- Seals a porcelain low-voltage bushing to the top of a transformer's tank cover. It keeps hot mineral oil in and rain or damp out.
- Everything is centred on the bushing's stem.
- Below: a flat steel cover with a 45 mm hole.
- Above: the bushing's flat porcelain foot, 70 mm across. A 43 mm spigot runs down from it through the hole.
- A nut on the M20 stem draws the foot down. No stop limits the squeeze.
- The fired porcelain isn't ground, so its foot isn't perfectly flat.
- Pressure underneath: up to 0.3 bar, where the tank's relief valve opens.
- Four bushings to a transformer, so 480 a year.

This is a flat ring between steel and unground porcelain, wetted by hot oil. Nitrile rubber stands the oil, and a ring cut by laser from sheet needs no mould at 480 a year.

The 44 mm bore slips over the 43 mm spigot with 0.5 mm all round, so the spigot centres the ring while the bushing goes in. The outside matches the 70 mm foot. Round the cover's 45 mm hole that leaves a sealing face (70 − 45) / 2 = 12.5 mm wide.

The sheet is 4 mm thick and is meant to be squeezed to 3.2 mm, a fifth of its thickness. Those 0.8 mm take up the unevenness of the fired foot and spread the nut's load, so that the porcelain doesn't bear on a few high spots.

CAD program (OpenSCAD, mm):

```openscad
// LV gasket.

$fn = 96;

LV_HOLE = 45;
LV_PORCELAIN_D = 70;
BUSHING_GASKET = 4;

bore = LV_HOLE - 1;
outside = LV_PORCELAIN_D;
height = BUSHING_GASKET;

linear_extrude(height)
    difference() {
        circle(d = outside);
        circle(d = bore);
    }
```
